Above the ball screw that lifts a laser cutting head stands a servo motor, and this part carries it in line with the screw. Below is a flat bearing plate with a 28 mm bore; the top bearing's outer ring lies 3 mm down in it and must be clamped against 2130 N. A shim under the bearings is picked at assembly to leave no end play. The motor's face is 66 mm above the plate: 60 mm square, with a 50 mm pilot 3 mm long and four M5 screws on a 70 mm circle that run through to the plate. Between them sit a locknut 22 mm across its corners, up to 8 mm above the plate, and a coupling of 32 mm diameter from 17 to 52 mm. Its clamp screws, at 23 and 46 mm and 11 mm off the axis, are tightened from the front, where a moving plate passes 37 mm from the axis; a slot in it, 50 mm wide, lets the key through. The quantity is 200 yearly.

Alignment comes first, so one milled piece of 6061-T6 centres on both neighbours. A spigot of 27.97 mm enters the bearing bore below, and a 50 mm recess takes the motor's pilot above.

The spigot is 3 mm long, so it also presses on the bearing's outer ring, once the shim is picked to take up the tolerances. Its 24 mm bore keeps it off the inner ring and lets the locknut turn. Of the 2130 N, each M5 screw takes about 530 N, far below its preload.

The body is 62 mm square, which leaves 6 mm to the moving plate. Inside, a 40 mm bore gives the coupling 4 mm all round and stops 14 mm above the base, where it narrows to the spigot's 24 mm.

Two 11 mm holes in the front lead a key to the coupling's clamp screws. They are drilled in a jig, and the part is then anodised.

The model, in CadQuery:

```python
"""Z motor mount."""

from math import sqrt
import cadquery as cq

CLEAR = {3: 3.4, 4: 4.5, 5: 5.5, 6: 6.6, 8: 9}  # ISO 273, medium
LEAD_IN = 0.5
MOUNT_HIGH = 66
UPPER_BEARING = (12, 28, 8)
MOUNT_SPIGOT = (UPPER_BEARING[1] - 0.03, 3)
KEY_HOLE = 11
KEY_HOLE_AT = [(11, 23), (11, 46)]
Z_MOTOR_FLANGE = 60
Z_MOTOR_PILOT = 50
Z_MOTOR_CIRCLE = 70

TOP = (0, 0, MOUNT_HIGH)
bolt_pitch = Z_MOTOR_CIRCLE / sqrt(2)

mount = (
    cq.Workplane("XY")
    .rect(Z_MOTOR_FLANGE + 2, Z_MOTOR_FLANGE + 2)
    .extrude(MOUNT_HIGH)
    .edges("|Z")
    .fillet(4)
)
spigot = cq.Workplane("XY").circle(MOUNT_SPIGOT[0] / 2).extrude(-MOUNT_SPIGOT[1])

mount = (
    mount.union(spigot)
    .faces(">Z")
    .workplane(origin=TOP)
    .cboreHole(24, 40, MOUNT_HIGH - 14)
    # A bore with its lead-in.
    .faces(">Z")
    .workplane(origin=TOP)
    .circle(Z_MOTOR_PILOT / 2)
    .cutBlind(-4)
    .faces(">Z")
    .edges(cq.selectors.RadiusNthSelector(-1))
    .chamfer(LEAD_IN)
    # Four places on a bolt circle, at 45 degrees.
    .faces(">Z")
    .workplane(origin=TOP)
    .rarray(bolt_pitch, bolt_pitch, 2, 2)
    .hole(CLEAR[5])
)

key_holes = (
    cq.Workplane("XZ", origin=(0, -Z_MOTOR_FLANGE / 2 - 1, 0))
    .pushPoints(KEY_HOLE_AT)
    .circle(KEY_HOLE / 2)
    .extrude(-Z_MOTOR_FLANGE / 2)  # the key reaches the coupling's two clamp screws
)

result = mount.cut(key_holes)
```
